Design the pinion that drives a servo's output wheel. Measure z upward from its lower end, on its own axis.

The output wheel has 29 teeth of module 0.5, 20° pressure angle and profile shift −0.4. Its axis is 11.25 mm away and its teeth end at z = 2.9. At stall the tooth force is 160 N.

Your pinion also carries and is turned by a hardened 38-tooth wheel that lies between z = 3.25 and 5.25. That wheel must run true. It brings 0.71 N m at stall, at up to 230 rpm.

Inside, a bronze sleeve of 3.02 mm outside diameter turns with the pinion. Its flange, 3.8 mm across and 0.4 mm thick, lies at the lower end. Another gear turns at z = −0.05, and a fixed bush begins at z = 5.55. Everything runs in grease. We cannot grind bores under 3 mm. Quantity: 20,000 a year.

Centres of 11.25 mm at module 0.5 make 45 teeth in all, so the pinion has 16. A shift of +0.4 matches the wheel and thickens the roots.

With 160 N on small teeth I use 16MnCr5: turned, hobbed, then case-hardened 0.1 mm deep on the working teeth only. These fill the lower 3.25 mm.

Above them the same teeth are turned down to a stub, which locks the wheel against turning. Next to the shoulder the stub has a ground seat of 8.33 mm, 0.9 mm long, for a press fit that centres the wheel. The stub stays soft, so the press fit does not load a brittle case.

The bore is ground to 3.0 mm, giving the sleeve 0.02 mm of press. About 2 mm of steel remains under the tooth roots. A recess of 4 mm, 0.4 mm deep, sinks the sleeve's flange level with the end. The length is 5.4 mm, which leaves 0.15 mm to the bush.

The part in build123d (millimetres):

```python
"""Third pinion."""

import math
from collections import namedtuple
from build123d import *

LEAD_IN = 0.3
Gear = namedtuple("Gear", "module teeth shift addendum thinning")
THIRD_PINION = Gear(0.5, 16, 0.4, 0.9, 0.01)
PRESSURE_ANGLE = 20
TOOTH_CHAMFER = 0.1
BORE_CHAMFER = 0.2
Stub = namedtuple("Stub", "d bore length seat", defaults=[None])
THIRD_STUB = Stub(7.9, 7.3, 2.15, 8.3)
STUB_PRESS = 0.03
STUB_SEAT_L = 0.9
WHEEL_SEAT_L = 1.1
THIRD_PINION_L = 5.4
TAPER = 0.15
SLEEVE_D = 3
SLEEVE_FLANGE_T = 0.4
SLEEVE_RECESS_D = 4
UP = (Align.CENTER, Align.CENTER, Align.MIN)


def polar(r, degrees):
    return r * math.cos(math.radians(degrees)), r * math.sin(math.radians(degrees))


def tip_d(gear):
    return gear.module * (gear.teeth + 2 * gear.addendum + 2 * gear.shift)


def root_d(gear):
    return gear.module * (gear.teeth - 2.5 + 2 * gear.shift)


def involute_outline(gear, inner_d=None, outer_d=None):
    """Involute teeth between two diameters, the first tooth on +X."""
    angle = math.radians(PRESSURE_ANGLE)
    base = gear.module * gear.teeth / 2 * math.cos(angle)
    root, tip = (inner_d or root_d(gear)) / 2, (outer_d or tip_d(gear)) / 2
    thickness = gear.module * (math.pi / 2 + 2 * gear.shift * math.tan(angle)) - gear.thinning
    foot = max(root, base)
    radii = (foot, (3 * foot + 2 * tip) / 5, tip)
    rolls = [math.acos(base / r) for r in radii]
    halves = [math.degrees(thickness / (gear.module * gear.teeth) + math.tan(angle) - angle - math.tan(a) + a) for a in rolls]
    pitch = 360 / gear.teeth
    with BuildLine(mode=Mode.PRIVATE) as tooth:
        for side in (-1, 1):
            if foot > root:
                Line(polar(root, side * halves[0]), polar(foot, side * halves[0]))
            ThreePointArc(*[polar(r, side * half) for r, half in zip(radii, halves)])
        ThreePointArc(polar(tip, -halves[2]), polar(tip, 0), polar(tip, halves[2]))
        ThreePointArc(polar(root, halves[0]), polar(root, pitch / 2), polar(root, pitch - halves[0]))
    with BuildSketch() as outline:
        make_face([edge.rotate(Axis.Z, k * pitch) for k in range(gear.teeth) for edge in tooth.edges()])
    return outline.sketch


def turned(points):
    """A solid of revolution about Z from (radius, z) points."""
    with BuildPart() as body:
        with BuildSketch(Plane.XZ):
            Polygon(*points, align=None)
        revolve(axis=Axis.Z)
    return body.part


def countersink(mouth_d, z, way=-1):
    """The cone of a 90 degree lead-in at a height, pointing down (-1) or up (1)."""
    return turned([(0, z), (mouth_d / 2, z), (0, z + way * mouth_d / 2)])


def pinion_blank(gear, length, stub=None):
    """The turned outline (radius, z) of a pinion; its stub, if any, lies at the top."""
    tip, edge = tip_d(gear) / 2, TOOTH_CHAMFER
    if not stub:
        return [(0, 0), (tip - edge, 0), (tip, edge), (tip, length - edge), (tip - edge, length), (0, length)]
    step = length - stub.length
    foot = [(stub.d / 2, step)]
    if stub.seat:
        seat_r = (stub.seat + STUB_PRESS) / 2
        foot = [(seat_r, step), (seat_r, step + STUB_SEAT_L), (stub.d / 2, step + WHEEL_SEAT_L)]
    return [(0, 0), (tip - edge, 0), (tip, edge), (tip, step), *foot, (stub.d / 2, length - LEAD_IN), (stub.d / 2 - TAPER, length), (0, length)]


def solid_pinion(gear, length, stub):
    with BuildPart() as part:
        extrude(involute_outline(gear, outer_d=tip_d(gear) + 0.02), amount=length, dir=(0, 0, 1))
        add(turned(pinion_blank(gear, length, stub)), mode=Mode.INTERSECT)
    return part.part


def pinion(gear, length, stub, bore, mouth_d):
    """Its bore is countersunk at the underside, and also at a stub."""
    with BuildPart() as part:
        add(solid_pinion(gear, length, stub))
        Cylinder(bore / 2, length, align=UP, mode=Mode.SUBTRACT)
        add(countersink(mouth_d, 0, 1), mode=Mode.SUBTRACT)
        if stub:
            add(countersink(mouth_d, length), mode=Mode.SUBTRACT)
    return part.part


with BuildPart() as part:
    add(pinion(THIRD_PINION, THIRD_PINION_L, THIRD_STUB, SLEEVE_D, SLEEVE_D + 2 * BORE_CHAMFER))
    # recess for the sleeve's flange
    Cylinder(SLEEVE_RECESS_D / 2, SLEEVE_FLANGE_T, align=UP, mode=Mode.SUBTRACT)
    add(countersink(SLEEVE_D + 2 * TAPER, SLEEVE_FLANGE_T, 1), mode=Mode.SUBTRACT)

result = part.part
```
